A robot's left hand needs a palm that joins four fingers and a thumb to its wrist. The fingers are unpowered and set by hand.

- Datum: wrist flange's upper face, on the forearm's axis; x toward the back of the hand, y toward the little finger, z up; mm.
- Wrist flange: 38 in diameter, 16 long, with two radial M3 threads at z = −11, 30° either side of the palm direction.
- Finger roots: square pegs, 9 × 9 × 11, at y = −29, −10, 9 and 28. They enter upward from z = −76, and each has a cross hole for a 2.9 mm tapping screw at z = −70.5.
- Thumb: pivots at (−12, −50, −48) about an axis along y. Its knuckle is 12 across, clamped with an M3 screw and 9 mm washers at about 750 N. The thumb's own lap lies at y > −50, and bends 80° toward the palm side, from 8° off straight down.
- Load: a 2 kg object, 67 N in a landing.
- Dry surroundings; 100 a year.

The palm needs sockets from below, a bore from above and a thumb root at the side. Powder-printed PA12 forms them together without tooling, and it is painted.

The wrist bore is 38.3 mm and 15.8 mm deep, from the palm's rim at z = −0.5 to a floor 0.3 mm below the flange, so the flange slips in and two screws hold it. Each finger socket is 9.4 mm square and 11.4 mm deep, which leaves 0.2 mm a side around the peg. The side walls of the socket carry the finger's bending, and the screw from the palm side only keeps the peg in.

Material stays solid around bore and sockets, where the 67 N enters. Between them the palm is hollow with a 3 mm wall. A 30 mm opening in the bore's floor lets the powder out.

The palm's half of the thumb's knuckle is 2.4 mm thick under its washer's rim and 2.2 mm inside a 7.4 mm relief, with a 9.4 mm pocket. Three furrows shape the back of the hand, and ribs inside keep 2 mm under them.

CAD program (build123d, mm):

```python
"""Palm left."""

import math
from bisect import bisect
from collections import namedtuple
from itertools import accumulate
from build123d import *

WALL = 2.5
PRINT_GAP = 0.4
CLEARANCE = {2.5: 2.9, 3: 3.4, 4: 4.5, 5: 5.5, 6: 6.6}
PILLAR = 9.5
WRIST_D, WRIST_L = 38, 16
DOME_POWER = 2.3
PALM = [(0.5, -25, 25, -25, 25, 2, 0), (20, -30, 29, -24, 23, 2.2, 0), (42, -38, 37, -20, 19, 2.8, 0), (62, -41, 40, -15, 15, 3.5, 0), (76, -40, 39, -12, 12, 4, 0)]
KNUCKLE_Z = 87
PEG, PEG_SEAT = (9, 11), 7
LONG, SHORT = ("Finger long", "Finger short", "Fingertip"), ("Finger short", "Finger short", "Fingertip")
FINGERS = {"index": (-29, SHORT), "middle": (-10, LONG), "ring": (9, LONG), "little": (28, SHORT)}
THUMB, THENAR = Pos(-12, -50, -48) * Rot(0, 8, 0), [(-4, -10, -8, 13), (-8, -30, -24, 14), (-11, -46, -37, 9)]  # x, y, z, radius
PALM_HEEL = [(-2, 22, -34, 9), (-3, 32, -58, 9), (-3, 40, -75.5, 8)]  # flares out beside the little finger
FURROWS, FURROW_D, FURROW_WALL = (-19.5, -0.5, 18.5), 4.5, 2  # in the back of the hand; a rib inside keeps the wall under each
FINGER_W, FINGER_H, FINGER_EDGE, FINGER_SWELL = 14, 15, 3.5, 1.5
KNUCKLE_R, FINGER_WEB, FLEXION, LAP_RELIEF = 6, 2.4, 80, (7.4, 0.2)  # the laps bear only outside their relief
KNUCKLE_WASHER = (3.2, 9, 0.8)
ALONG_X = Plane.YZ
FRONT_VIEW = Plane.XZ  # its own z points to -y, toward the thumb
HANGING = Plane((0, 0, 0), (0, 0, -1), (1, 0, 0))
CUT = Mode.SUBTRACT
Arc = namedtuple("Arc", "u v radius")  # reaches u, v on an arc, which turns left if its radius is positive


def polar(radius, angle):
    return radius * math.cos(math.radians(angle)), radius * math.sin(math.radians(angle))


def outline(corners):
    """A face through corners (u, v). A third number rounds the corner, or chamfers it if negative."""
    spots, stops = [Vector(c[0], c[1]) for c in corners], []
    for k, corner in enumerate(corners):
        here = spots[k]
        if isinstance(corner, Arc) or len(corner) == 2:
            stops.append((here, corner.radius if isinstance(corner, Arc) else 0))
            continue
        back, on = (spots[k - 1] - here).normalized(), (spots[(k + 1) % len(spots)] - here).normalized()
        size = corner[2]
        run = -size if size < 0 else size / math.tan(math.radians(back.get_angle(on)) / 2)
        stops += [(here + back * run, 0), (here + on * run, math.copysign(size, on.cross(back).Z) if size > 0 else 0)]
    with BuildSketch() as sketch:
        with BuildLine():
            for (start, _), (end, radius) in zip(stops[-1:] + stops, stops):
                if (end - start).length > 1e-6:
                    RadiusArc(start, end, -radius) if radius else Line(start, end)
        make_face()
    face = sketch.sketch.face()
    return face if face.normal_at().Z > 0 else -face


def box(u0, u1, v0, v1, radius=0):
    return outline([(u, v, radius) if radius else (u, v) for u, v in ((u0, v0), (u1, v0), (u1, v1), (u0, v1))])


def disc(diameter, u=0, v=0):
    return Face(Wire.make_circle(diameter / 2, Plane((u, v, 0))))


def prism(face, start, end, plane=Plane.XY, mode=Mode.ADD):
    return extrude(plane.offset(start) * face, end - start, dir=plane.z_dir, mode=mode)


def rod(diameter, start, end, plane=Plane.XY, mode=Mode.ADD):
    return prism(disc(diameter), start, end, plane, mode)


def mouths(plane, spots, height, way):
    return [(plane.from_local_coords((u, v, height)), plane.z_dir * way) for u, v in spots]


def radial(radius, height, angles, plane=Plane.XY):
    return [(plane.from_local_coords((*polar(radius, a), height)), plane.origin - plane.from_local_coords((*polar(1, a), 0))) for a in angles]


def section(x, y0, y1, z0, z1, n, mid, side):
    """The outline across X at x: y0 to y1 wide at height mid, z0 to z1 high. n: 2 an ellipse, 3 full, 6 nearly square."""
    y, half, edges = (y0 + y1) / 2, (y1 - y0) / 2, []
    for high, power in zip((z1 - mid, z0 - mid), n):
        turns = [k * math.pi / 200 for k in range(201)]
        rise = [abs(math.sin(t)) ** (2 / power) if 0 < k < 200 else 0 for k, t in enumerate(turns)]
        fine = [(y + half * math.copysign(abs(math.cos(t)) ** (2 / power), math.cos(t)), mid + high * r) for t, r in zip(turns, rise)]
        run = [0, *accumulate(map(math.dist, fine, fine[1:]))]
        spots = [(bisect(run, s := run[-1] * k / 12) - 1, s) for k in range(1, 12)]
        points = [fine[0], *([p + (q - p) * (s - run[i]) / (run[i + 1] - run[i]) for p, q in zip(fine[i], fine[i + 1])] for i, s in spots), fine[-1]]
        ways = [Vector(0, 0, way * high).normalized() * (run[-1] / 12) for way in (1, -1)]
        edges.append(Edge.make_spline([Vector(x, *p) for p in points], ways, parameters=list(range(13)), scale=False))
    return Wire([edges[side < 0], Edge.make_line((x, y0, mid), (x, y1, mid))] if side else edges)


def domed(row, depth):
    """Rows that close an end over depth."""
    x, y0, y1, z0, z1, n, mid = row
    y = (y0 + y1) / 2
    return [(x + depth * (1 - (1 - f ** DOME_POWER) ** (1 / DOME_POWER)), y + (y0 - y) * f, y + (y1 - y) * f, mid + (z0 - mid) * f, mid + (z1 - mid) * f, n, mid) for f in (0.08, 0.2, 0.3, 0.4, 0.5, 0.6, 0.7, 0.8, 0.87, 0.93, 0.97, 0.99, 1)]


def even(rows):
    """Rows at even steps, on curves that pass through the given ones and never overshoot them."""
    flat = [(*r[:5], *(r[5] if isinstance(r[5], tuple) else (r[5], r[5])), r[6]) for r in rows]
    steps = [math.hypot(b[0] - a[0], max(abs(v - u) for u, v in zip(a[1:5], b[1:5]))) for a, b in zip(flat, flat[1:])]
    rates = [[(v - u) / h for u, v in zip(a, b)] for a, b, h in zip(flat, flat[1:], steps)]
    slopes = [rates[0], *([2 * p * q / (p + q) if p * q > 0 else 0 for p, q in zip(a, b)] for a, b in zip(rates, rates[1:])), rates[-1]]
    out, count = [], min(max(round(sum(steps) / 15), 8), 24)
    for i in range(count):
        s, k = i * sum(steps) / (count - 1), 0
        while k < len(steps) - 1 and s > steps[k]:
            s, k = s - steps[k], k + 1
        t, h = s / steps[k], steps[k]
        r = [(1 + 2 * t) * (1 - t) ** 2 * a + t * (1 - t) ** 2 * h * p + t * t * (3 - 2 * t) * b + t * t * (t - 1) * h * q for a, b, p, q in zip(flat[k], flat[k + 1], slopes[k], slopes[k + 1])]
        out.append((*r[:5], (r[5], r[6]), r[7]))
    return out


def body(rows, at, wall=0.0, side=0, dome=0):
    """A smooth solid through rows. With wall: the room inside it, which runs past open ends. side: only the half above or below the widest line."""
    if wall:
        near = [(rows[max(k - 1, 0)], rows[min(k + 1, len(rows) - 1)]) for k in range(len(rows))]
        rows = [(r[0], *(r[i] + wall * math.hypot(1, (b[i] - a[i]) / (b[0] - a[0])) * (1 if i % 2 else -1) for i in range(1, 5)), *r[5:]) for r, (a, b) in zip(rows, near)]
    past = math.copysign(1, wall) * bool(wall)
    first, last = (rows[0][0] - past, *rows[0][1:]), (rows[-1][0] + (-wall if dome else past), *rows[-1][1:])
    rows = even([first, *rows[1:-1], *(domed(last, wall - dome)[::-1] if dome else [last])])
    return Solid.make_loft([at * section(*r[:6], r[6] - side * past, side) for r in rows])


def pillars(places, start, end, diameter=PILLAR, mode=CUT):
    add([Solid.make_cylinder(diameter / 2, abs(end - start), Plane(Vector(at) + along * min(start, end), z_dir=along)) for at, along in places], mode=mode)


def screw_tubes(places, grip, head=7):
    """Holes for screws whose heads lie grip short of the places and whose points go on along them."""
    pillars(places, -grip - 1, 1, CLEARANCE[3])
    pillars(places, -grip - 150, -grip, head)


def wrist_screws():
    return radial(WRIST_D / 2, -11, (150, 210))


def finger_bar(*rows):
    """Rows of height and swell."""
    corners = ((1, 1), (-1, 1), (-1, -1), (1, -1))
    loft([Plane.XY.offset(z) * outline([(x * (FINGER_H / 2 + swell), y * (FINGER_W / 2 + swell), FINGER_EDGE + 2 * (x < 0) + swell) for x, y in corners]) for z, swell in rows])


def knuckle_side(way):
    """The far side of a knuckle, for the segment above it (1) or below it (-1): shoulders meet at the back when straight, at the front when bent."""
    x, z = polar(40, 180 - way * FLEXION / 2)
    return outline([(0, 0), (40, 0), (40, -way * 40), (-40, -way * 40), (-40, z), (x, z)])


def knuckle_lap(z, way, side):
    """Half of a knuckle, on one side of y = 0, with a pocket for the washer under the nut or the screw's head."""
    plane = FRONT_VIEW.shift_origin((0, 0, z))
    prism(knuckle_side(way) - disc(2 * KNUCKLE_R), -20, 20, plane, CUT)
    rod(2 * (KNUCKLE_R + PRINT_GAP), 0, side * 20, plane, CUT)
    rod(LAP_RELIEF[0], 0, -side * LAP_RELIEF[1], plane, CUT)
    rod(KNUCKLE_WASHER[1] + PRINT_GAP, -side * FINGER_WEB, -side * 20, plane, CUT)
    rod(CLEARANCE[3], -20, 20, plane, CUT)


def peg_screws():
    return mouths(ALONG_X, [(y, PEG[1] / 2 - PALM[-1][0]) for y, _ in FINGERS.values()], -PEG_SEAT, 1)


def furrows(diameter, before=0):
    for y in FURROWS:
        start, end = Vector(23.5, 0.45 * y, -22), Vector(11, y, -PALM[-1][0] - 2)
        rod(diameter, -before, (end - start).length, Plane(start, z_dir=end - start), CUT)


side = 1

socket = (PEG[0] + PRINT_GAP) / 2
with BuildPart() as stub:
    finger_bar((14, FINGER_SWELL), (-KNUCKLE_R - 1, -0.4))
    knuckle_lap(0, 1, -side)
with BuildPart() as room:
    add(body(PALM, HANGING, 3))
    prism(box(-60, 60, -60, 60), -WRIST_L - 2, 5, mode=CUT)
    prism(box(-60, 60, -60, 60), -100, -PALM[-1][0] + PEG[1] + WALL, mode=CUT)
    furrows(FURROW_D + 2 * FURROW_WALL, FURROW_WALL)
with BuildPart() as part:
    add(body(PALM, HANGING))
    for swelling in (THENAR, PALM_HEEL):
        loft([Plane.XY.offset(z) * disc(2 * radius, x, y) for x, y, z, radius in swelling])
    add(THUMB * stub.part)
    add(room.part, mode=CUT)
    for y, _ in FINGERS.values():
        prism(box(-socket, socket, y - socket, y + socket, 1), -KNUCKLE_Z, PEG[1] + PRINT_GAP - PALM[-1][0], mode=CUT)
    pillars(peg_screws(), 0, PEG_SEAT, CLEARANCE[3])
    pillars(peg_screws(), -20, 0, 6.2)
    rod(WRIST_D + 0.3, -WRIST_L - 0.3, 1, mode=CUT)
    rod(WRIST_D - 8, -WRIST_L - 5, 1, mode=CUT)
    furrows(FURROW_D)
    screw_tubes(wrist_screws(), 3.15, 6.2)

result = part.part
```
